The block carries the length slide of an exoskeleton's upper arm on the front face of a steel arc; 100 a year. Positions are from the arm's axis and that face. Two ground rods run forward, both 79 mm outboard: one of 16 mm, 44.5 below the axis, and one of 12 mm, 42.5 above. A 14 mm lead screw tube passes 77 outboard, 16 above. The arc's seat begins 68 outboard and takes M5 screws from behind, 75 outboard at heights 30.5, 0.5, −13 and −27, and two 4 mm dowels, 83.5 outboard at height 6 and 82 outboard at −20. For 11 mm ahead of the face, a carriage sweeps everything beyond 89.5 mm radius. A flat cable, 16 × 2 mm, crosses the inboard and front faces about 23 below the axis. The elbow's bracket slides on the rods. At the shortest setting it lands on the block's front, 26 mm ahead of the face, from 31 below the axis to 29 above; round the rods it begins 44.5 mm ahead on the thick one and 36.5 on the thin one. Bending in any direction reaches 55 N m at the face and 50 at the rods' mouths.

The rods are the whole stiffness of the slide, so their seats come first. Each sits two diameters deep in an ear, 32 and 24 mm. On the 16 mm rod the peak pressure at the seat's edge is 6 × 50,000 / (16 × 32²) = 18 MPa. One diameter would give four times that.

Each ear has a 1.6 mm slit closed by two M5 screws, so the rods are gripped without play and can still be drawn out. Only 5 mm of metal lies inboard of the thick rod, which is why I mill the block from 7075.

The first 12 mm is a neck trimmed to 88.8 mm radius, inside the sweeping carriage. With the arm turned a quarter, the M5 screws have a lever of only 7 mm to the seat's edge: 55 / (4 × 0.007) = 2.0 kN each, within their preload. The lead screw tube has a 14.5 mm bore. The cable gets a 2 mm channel inboard and a 3 mm groove in front.

CAD program (CadQuery, mm):

```python
"""Slide block. x runs forward along the arm's axis, with the arc's front face at x = 177; outboard is -y, and z is up."""

import cadquery as cq

PRESS = 0.02  # the hole that keeps a dowel is reamed this much under

RAIL_FRONT = 177
RAIL_TRACK = 96  # radius on which the side followers stand

SLIDE_END = 203
SLIDE_Y, SLIDE_NECK, SLIDE_GROOVE = (-90, -66), 189, (-32.5, -14)
MAIN_ROD, STEADY_ROD = (16, -44.5), (12, 42.5)  # diameter, z
RODS = (MAIN_ROD, STEADY_ROD)
ROD_Y = -79
ROD_SCREW_Y, EAR_Y, EAR_HALF, SLIT = -91, -97.5, 12, 1.6
LEAD_AT = (-77, 16)
LEAD_TUBE = 14
SLIDE_SCREWS = [(-75, z) for z in (30.5, 0.5, -13, -27)]
SLIDE_DOWELS = [(-83.5, 6), (-82, -20)]

# M5 cap screws
THREAD, PITCH, TAP_DRILL, CLEARANCE, COUNTERBORE, SINK = 5, 0.8, 4.2, 5.5, 9.5, 5


def on_x(x):
    """Sketch (y, z); extrudes toward +x."""
    return cq.Workplane("YZ", origin=(x, 0, 0))


def span(x, y, z):
    """A block between three pairs of limits."""
    return (
        on_x(x[0])
        .center(sum(y) / 2, sum(z) / 2)
        .rect(y[1] - y[0], z[1] - z[0])
        .extrude(x[1] - x[0])
    )


def ear(z, start, end):
    return span((start, end), (EAR_Y, SLIDE_Y[1]), (z - EAR_HALF, z + EAR_HALF)).edges("|X").fillet(3)


def rod_seat(d):
    """A slit ear of the slide block clamps the rod over two diameters."""
    return (SLIDE_NECK, SLIDE_NECK + 2 * d)


def slide_block_blank():
    start = RAIL_FRONT
    slide = span((start, SLIDE_END), SLIDE_Y, (MAIN_ROD[1], STEADY_ROD[1]))
    for d, z in RODS:
        slide = slide.union(ear(z, start, SLIDE_END))
    slide = slide.edges("|X").filter(lambda e: abs(e.Center().y - SLIDE_Y[0]) < 0.01).fillet(2.7)
    for d, z in RODS:
        slide = slide.union(ear(z, SLIDE_END, rod_seat(d)[1]))

    # the neck passes inside the carriage and its nuts
    slide = slide.cut(on_x(start).circle(150).circle(RAIL_TRACK - 7.2).extrude(SLIDE_NECK - start))

    for d, z in RODS:
        slide = slide.cut(on_x(start).center(ROD_Y, z).circle(d / 2).extrude(rod_seat(d)[1] - start))
    slide = slide.cut(on_x(start).center(*LEAD_AT).circle((LEAD_TUBE + 0.5) / 2).extrude(SLIDE_END - start))

    # way for the harness
    slide = slide.cut(span((SLIDE_END - 3, SLIDE_END), (EAR_Y, SLIDE_Y[1]), SLIDE_GROOVE))
    slide = slide.cut(
        span(
            (start, SLIDE_END),
            (SLIDE_Y[1] - 2, SLIDE_Y[1] + 18),
            (SLIDE_GROOVE[0], SLIDE_GROOVE[1] + 4),
        )
        .edges("|X")
        .fillet(4.2)
    )

    # tapped holes, drilled two pitches deeper than the thread, and dowel holes
    thread_depth = 20 - 10 + 2 * PITCH
    return (
        slide.copyWorkplane(on_x(start))
        .pushPoints(SLIDE_SCREWS)
        .circle(THREAD / 2)
        .cutBlind(thread_depth)
        .copyWorkplane(on_x(start))
        .pushPoints(SLIDE_SCREWS)
        .circle(TAP_DRILL / 2)
        .cutBlind(thread_depth + 2 * PITCH)
        .copyWorkplane(on_x(start))
        .pushPoints(SLIDE_DOWELS)
        .circle((4 - PRESS) / 2)
        .cutBlind(8)
    )


slide = slide_block_blank()
for d, z in RODS:
    start, end = rod_seat(d)
    side = 1 if z > 0 else -1
    grip = EAR_HALF - 5 + SLIT / 2
    thread_end = SINK + grip + 14 - grip + 2 * PITCH
    heads = [(start + k * (end - start) / 4, side * ROD_SCREW_Y) for k in (1, 3)]
    outer_face = cq.Plane(origin=(0, 0, z + side * EAR_HALF), xDir=(1, 0, 0), normal=(0, 0, side))
    slide = (
        slide.copyWorkplane(cq.Workplane(outer_face))
        .pushPoints(heads)
        .cboreHole(CLEARANCE, COUNTERBORE, SINK, SINK + grip)
        .pushPoints(heads)
        .hole(THREAD, thread_end)
        .pushPoints(heads)
        .hole(TAP_DRILL, thread_end + 2 * PITCH)
    )
    slide = slide.cut(span((start, end), (EAR_Y, ROD_Y), (z - SLIT / 2, z + SLIT / 2)))

result = slide
```
